- Job: join a gear's output to the motor housing that it tilts from side to side, in a humanoid's hips, ankles and waist.
- Datum: the gear's axis.
- Gear hub: flat face with 16 M4 threads on a 62 mm circle, 7 mm deep, and a centring boss 44 mm in diameter and 2.5 mm high.
- Motor housing: two flat ears, 10 mm thick, reach 58 mm above and below the axis. Each has two holes for M6 screws, 18 mm either side of the middle and 51 mm from the axis, and between them a reamed 6 mm hole.
- Between the ears, the housing's back runs on flat in their plane, so nothing may stand out of the joint's face there.
- The ears' screws go in from the housing's side.
- Torque: 303 N·m at most.
- Quantity: five a year.

303 N·m has to pass from a 62 mm screw circle to ears 51 mm from the axis. A flat plate does that: 8 mm of aluminium 6061-T6, 116 mm high and 74 mm wide, narrowing toward the ears. It is milled from both sides.

A 3 mm deep recess takes the hub's boss and centres the plate. The sixteen M4 heads are 4 mm high and sunk 4.2 mm, so they stay 0.2 mm clear of the housing's flat back.

The ears' four M6 screws find their threads in the plate itself, over its full 8 mm. Two 6 mm dowels, pressed into the plate, centre the housing and carry the torque: 303 / (2 × 0.051) = 3.0 kN each. On 8 mm of plate that is 3,000 / (6 × 8) = 62 MPa of bearing pressure.

CAD program (build123d, mm):

```python
"""Roll flange. The gear's axis is y; the hub's face lies at y = 56, and the housing's at y = 48."""

from dataclasses import dataclass, replace
from build123d import *

EDGE = 0.5  # lead-in chamfer
K5 = 0.01  # bearing journals, over the nominal diameter
H7 = 0.02  # seats of outer rings, and the holes that dowels slip into, over the nominal diameter
PITCH = {2: 0.4, 2.5: 0.45, 3: 0.5, 4: 0.7, 5: 0.8, 6: 1.0, 8: 1.25}
CLEARANCE = {2: 2.4, 2.5: 2.9, 3: 3.4, 4: 4.5, 5: 5.5, 6: 6.6, 8: 9}
COUNTERBORE = {2: 4.3, 2.5: 5.05, 3: 6.1, 4: 7.5, 5: 9.5, 6: 11, 8: 14}


def frame(at=(0, 0, 0), z=(0, 0, 1), x=None):
    return Plane(origin=at, x_dir=x, z_dir=z).location


def circle_of(pcd, count, z=0.0, start=0.0, down=False):
    """Screw seats on a pitch circle; the heads face +z, or -z if down."""
    return tuple(Rot(Z=start + 360 * k / count) * Pos(pcd / 2, 0, z) * Rot(X=180 * down) for k in range(count))


def grouped(pcd, offsets, z=0.0):
    """Screw seats on a pitch circle, in four like groups."""
    return tuple(Rot(Z=90 * k + a) * Pos(pcd / 2, 0, z) for k in range(4) for a in offsets)


def radial(radius, z, angles):
    return tuple(Rot(Z=a) * frame((radius, 0, z), (1, 0, 0)) for a in angles)


def seats(way, *points):
    return tuple(frame(p, way) for p in points)


@dataclass(frozen=True, eq=False)
class Screws:
    """A set of like screws. seats: where the heads bear, shanks toward -z; grip: what they clamp; sink: depth of their counterbores."""
    m: float
    length: float
    grip: float
    seats: tuple
    sink: float = 0
    norm: str = "ISO4762"
    locked: bool = True  # with medium thread lock, which is kept away from ABS

    def at(self, place):
        return replace(self, seats=tuple(place * seat for seat in self.seats))

    def only(self, *numbers):
        return replace(self, seats=tuple(self.seats[k] for k in numbers))

    def threads(self):
        return [{"male": False, "d": self.m, "pitch": PITCH[self.m], "from": tuple((s * Pos(Z=-self.grip)).position), "to": tuple((s * Pos(Z=-self.tapped)).position)} for s in self.seats]

    @property
    def tapped(self):
        return self.length + 1.6 * PITCH[self.m]


@dataclass(frozen=True, eq=False)
class Gear:
    """A cup-type strain wave component set, with the sizes of the CSG-2A series."""
    size: int
    ratio: int
    d: float  # the circular spline: outside, width, pilot (diameter, height), screws
    w: float
    pilot: tuple
    m: float
    pcd: float
    holes: int
    cup_d: float  # the flexspline: outside, length as far as the circular spline, the bore that clears it, boss (diameter, thickness, bore), screws
    cup_l: float
    room: float
    boss: tuple
    cup_m: float
    cup_pcd: float
    cup_count: int
    grams: float


GEAR_25 = Gear(25, 100, 85, 10, (67, 3), 4, 75, 16, 62, 24, 66.6, (40, 3, 20), 6, 30, 8, 420)
GEAR_17 = Gear(17, 120, 60, 6.5, (48, 2.5), 3, 54, 16, 42.5, 20, 45, (27.2, 3, 10), 5, 19, 6, 150)
ROLLERS = {"RA7008": (70, 86, 8), "SX011814": (70, 90, 10), "RA5008": (50, 66, 8), "CRBT505": (50, 61, 5)}


@dataclass(frozen=True, eq=False)
class Drive:
    """A frameless motor on a strain wave gear, whose cup turns a hub in a crossed roller bearing. z runs along the axis: the hub's face is z = 0, and the motor lies below it."""
    name: str
    rated: float  # N m at the output: the gear's, or the motor's at 75% efficiency if that is less
    gear: Gear
    gear_l: float  # to the circular spline's seat
    gear_count: int
    roller: str
    roller_z: float
    flange_d: float
    out_seats: tuple
    motor: int
    case_d: float
    end: float
    stator_d: float
    rotor_d: float
    stack: float
    winding: float
    lead_end: float  # the winding's rear end, which the leads leave
    shaft_d: float
    seal_d: float
    bearing_d: float
    idler_d: float
    idler_w: float
    cap_pcd: float
    cap_count: int
    grams: tuple  # stator, rotor

    large = property(lambda d: d.gear is GEAR_25)
    m = property(lambda d: d.gear.m)
    spline = property(lambda d: d.gear_l - d.gear.w)  # the circular spline's front face
    hub_t = property(lambda d: d.spline - d.gear.cup_l)
    flange_t = property(lambda d: max(d.hub_t, d.engaged + 0.5))
    journal = property(lambda d: ROLLERS[d.roller][0] + K5)
    roller_seat = property(lambda d: ROLLERS[d.roller][1] + H7)
    roller_end = property(lambda d: d.roller_z + ROLLERS[d.roller][2])
    wave = property(lambda d: d.gear_l - (GEAR_25 if d.large else GEAR_17).w)  # the wave generator's front face
    front = property(lambda d: d.gear_l + RELIEF + SEAL_W + SEAL_LIP + BEARING_W)  # inner face of the front bearing
    core = property(lambda d: d.front + 0.8)
    winding_d = property(lambda d: d.stator_d - (4 if d.large else 8))  # the room for the winding's front end, inside the gear's screws
    rear = property(lambda d: d.core + d.stack + 2)  # inner face of the rear bearing; both lie within the winding's ends
    back = property(lambda d: d.core + d.stack + d.lead_end + 1)  # inner face of the end cap
    case = property(lambda d: d.back + 1.5)
    ledge = property(lambda d: d.rear + 9.5)  # seat of the encoder board
    plug = property(lambda d: d.ledge + BOARD_T + ENCODER_PLUG[2])
    pin_z = property(lambda d: d.case + 4)
    bearing_seat = property(lambda d: d.bearing_d + H7)
    idler_seat = property(lambda d: d.idler_d + H7)
    engaged = property(lambda d: 7 if d.large else 5)

    def output(self, thickness, sink=0.0):
        """Screws through a link of this thickness into the output flange."""
        length = max(n for n in (6, 8, 10, 12, 14, 16, 20, 25) if n <= thickness - sink + self.engaged + 0.5)
        return Screws(self.m, length, thickness - sink, tuple(Pos(Z=thickness - sink) * s for s in self.out_seats), sink)

    def gear_screws(self, web=0):
        grip = self.gear.w + web
        return Screws(self.m, 2 * int((grip + self.engaged + 0.5) / 2), grip, circle_of(self.gear.pcd, self.gear_count, web - self.spline, 180 / self.gear.holes))

    @property
    def cup_screws(self):
        g = self.gear
        return Screws(g.cup_m, 10 if self.large else 8, g.boss[1], circle_of(g.cup_pcd, g.cup_count, -self.hub_t - g.boss[1], 0, True))

    @property
    def cup_dowels(self):
        """Between the cup's screws at size 25; each stands on z = 0, just inside the cup's boss, and is pressed into the hub."""
        return circle_of(CUP_DOWEL_PCD, 2, 0.2 - self.hub_t - self.gear.boss[1], 180 / self.gear.cup_count) * self.large

    @property
    def cap_screws(self):
        m, length, sink, norm = (3, 10, 2, "ISO7380") if self.large else (2.5, 12, 3, "ISO4762")
        return Screws(m, length, self.end - self.case - sink, circle_of(self.cap_pcd, self.cap_count, sink - self.end, 180 / self.cap_count, True), sink, norm)

    @property
    def encoder_screws(self):
        length, grip, pcd = (5, BOARD_T, 28) if self.large else (8, BOARD_T + MOUNT_H, 27)
        return Screws(2, length, grip, circle_of(pcd, 2, -self.ledge - BOARD_T, 0, True))

    @property
    def dowels(self):
        """Two radial dowels through the link's wall take the drive's torque; each stands on z = 0, in the end cap."""
        return radial(self.case_d / 2 - ARM_DOWEL[1] / 2, -self.pin_z, (0, 180) if self is ARM else DOWEL_ANGLES)

    def pins(self, tube_d, angles):
        """Radial screws through a link's wall, of this outside diameter, into the end cap."""
        grip = 2
        return Screws(3, 6, grip, radial(self.case_d / 2 + grip, -self.pin_z, angles), tube_d / 2 - self.case_d / 2 - grip + 8, "ISO7380")


SEAL_W = 3
SEAL_LIP = 0.7
BEARING_W = 5
BOARD_T = 1.6
RELIEF = 0.5  # behind the wave generator and the cup's rim
PILOT_D, PILOT_H = 44, 2.5  # on the hubs of the size 25 gear
CUP_DOWEL_PCD = 34
ARM_DOWEL, DOWEL_ANGLES = (5, 8), (67.5, 112.5)  # the angles: at elbow and forearm
ENCODER_PLUG = (10, 5, 5.5)
MOUNT_H = 3.5  # the ring under an arm drive's encoder board
LEG = Drive("25", 87, GEAR_25, 40, 16, "RA7008", 11, 74, circle_of(62, 16, 0, 11.25), 25, 88, 89.5, 72, 44, 24, 4, 8, 15, 23, 24, 52, 7, 80, 4, (560, 190))
ARM = Drive("17", 31, GEAR_17, 32, 16, "RA5008", 8.5, 58, grouped(50, (-24, -8, 8, 24)), 17, 72, 68, 58, 35, 11, 3, 3, 12, 19, 21, 50, 6, 65, 8, (190, 60))
BLOCK_REAR = 48
EAR_T = 10
EAR_Z = 58
FLANGE_T = 8
ROLL_DRIVE = frame((0, BLOCK_REAR + FLANGE_T, 0), (0, -1, 0), (1, 0, 0))
EAR_ROW = 51
EAR_SCREWS = Screws(6, 16, EAR_T - 2, seats((0, -1, 0), *[(x, BLOCK_REAR - EAR_T + 2, z) for x in (-18, 18) for z in (-EAR_ROW, EAR_ROW)]), 2)
SHORT_DOWEL = (6, 16)  # pressed in by half its length
EAR_DOWELS = seats((0, -1, 0), *[(0, BLOCK_REAR, z) for z in (-EAR_ROW, EAR_ROW)])  # they centre the block on the roll flange and carry the roll torque


def contour(*nodes):
    """A closed outline. (u, v): a corner; (u, v, r): a rounded one; a list: an arc or a smooth curve from the node before, through its points."""
    edges, last = [], nodes[0][:2]
    for node in (*nodes[1:], nodes[0]):
        end = (node[-1] if isinstance(node, list) else node)[:2]
        if isinstance(node, list):
            points = [Vector(*p[:2]) for p in (last, *node)]
            arc = Edge.make_three_point_arc(points[0], points[len(points) // 2], points[-1])
            edges.append(arc if all(arc.distance_to(p) < 0.01 for p in points) else Edge.make_spline(points))
        elif end != last:
            edges.append(Edge.make_line(last, end))
        last = end
    face = Face(Wire(edges))
    for u, v, r in (p for p in (n[-1] if isinstance(n, list) else n for n in nodes) if len(p) == 3):
        face = face.fillet_2d(r, [face.vertices().sort_by_distance((u, v, 0))[0]])
    return face


def symmetric(*nodes):
    """The outline whose half at u >= 0 runs through these nodes; a curve that starts or ends on u = 0 is drawn whole."""
    flip = lambda p: (-p[0], *p[1:])
    ends = [n[-1] if isinstance(n, list) else n for n in nodes]
    back = [flip(ends[-1])] * bool(ends[-1][0])
    for node, before in zip(nodes[:0:-1], ends[-2::-1]):
        back.append([*map(flip, node[-2::-1]), flip(before)] if isinstance(node, list) else flip(before))
    nodes = [*nodes, *back]
    if not ends[-1][0] and isinstance(nodes[len(ends) - 1], list):
        nodes[len(ends) - 1:len(ends) + 1] = [nodes[len(ends) - 1] + nodes[len(ends)]]
    if not ends[0][0] and isinstance(nodes[1], list):
        nodes = [nodes[-2][-1] if isinstance(nodes[-2], list) else nodes[-2], nodes[-1] + nodes[1], *nodes[2:-1]]
    return contour(*nodes)


def along(axis, face, start, end, mode=Mode.ADD):
    """Extrudes an outline along x, y or z; it is drawn in (y, z), (x, z) or (x, y)."""
    plane = {"x": Plane.YZ.offset(start), "y": Plane.XZ.offset(-start), "z": Plane.XY.offset(start)}[axis]
    extrude(plane * face, end - start, dir=[float(axis == a) for a in "xyz"], mode=mode)


def spun(profile):
    return Solid.revolve(Face(Wire.make_polygon([(d / 2, 0, z) for d, z in profile])), 360, Axis.Z)


def turn(profile, place=Location(), mode=Mode.ADD):
    """Revolves a half section, given as (diameter, z), about the z axis of a place."""
    revolve(place * Face(Wire.make_polygon([(d / 2, 0, z) for d, z in profile])), Axis(place), mode=mode)


def ring(outer, inner, z0, z1):
    return [(inner, z0), (outer, z0), (outer, z1), (inner, z1)]


def bore(d, z0, z1, place=Location()):
    turn(ring(d, 0, z0, z1), place, Mode.SUBTRACT)


def ream(d, depth, place, mouth=0.3):
    """A blind dowel hole that goes down from z = 0, with its pilot drill's point."""
    pilot = round(20 * d - 3.2) / 20
    turn([(0, mouth), (d, mouth), (d, -depth), (pilot, -depth), (pilot, -depth - 0.7), (0, -depth - 0.7 - 0.3 * pilot)], place, Mode.SUBTRACT)


def drill(*sets):
    """Clearance holes, with their counterbores or countersinks."""
    tools = []
    for s in sets:
        hole, head = CLEARANCE[s.m], COUNTERBORE[s.m]
        if s.norm == "ISO10642":
            top = [(hole, (hole - 2.24 * s.m) / 2), (2.24 * s.m + 5, 2.5), (0, 2.5)]
        else:
            top = [(hole, 0), (head, 0), (head, s.sink + 0.5), (0, s.sink + 0.5)] if s.sink else [(hole, 0.01), (0, 0.01)]
        tool = spun([(0, -s.grip - 0.2), (hole, -s.grip - 0.2), *top])
        tools += [seat * tool for seat in s.seats]
    add(tools, mode=Mode.SUBTRACT)


def tap(*sets, through=0.0):
    """Tapped holes: blind, with the tap drill's point, or through so much metal."""
    tools = []
    for s in sets:
        core, floor = round((s.m - PITCH[s.m]) * 20 + 0.01) / 20, s.tapped + 1.6 * PITCH[s.m]
        foot = [(s.m, -s.grip - through), (0, -s.grip - through)] if through else [(s.m, -s.tapped), (core, -s.tapped), (core, -floor), (0, -floor - 0.3 * core)]
        tool = spun([(0, 0.3 - s.grip), (s.m, 0.3 - s.grip), *foot])
        tools += [seat * tool for seat in s.seats]
    add(tools, mode=Mode.SUBTRACT)


def short_dowel_holes(dowels, pressed):
    """Each seat lies in the joint's face. The dowel is pressed into a through hole behind it, and slips into a blind one in front."""
    d, length = SHORT_DOWEL
    for seat in dowels:
        if pressed:
            bore(d, -length, 0.3, seat)
        else:
            ream(d + H7, length / 2 + 0.3, seat * Rot(X=180))


def output_holes(screws, place=Location()):
    """The screw ring and the pilot of a size 25 output hub."""
    drill(screws.at(place))
    turn([(0, -1), (PILOT_D + 2 * EDGE, -1), (PILOT_D + 2 * EDGE, 0), (PILOT_D, EDGE), (PILOT_D, PILOT_H + 0.5), (0, PILOT_H + 0.5)], place, Mode.SUBTRACT)


with BuildPart() as part:
    along("y", symmetric((27, EAR_Z, 5), (37, 20, 20), (37, -20, 20), (27, -EAR_Z, 5)), BLOCK_REAR, BLOCK_REAR + FLANGE_T)
    output_holes(LEG.output(FLANGE_T, 4.2), ROLL_DRIVE)
    tap(EAR_SCREWS, through=FLANGE_T + 1)
    short_dowel_holes(EAR_DOWELS, True)

result = part.part
```
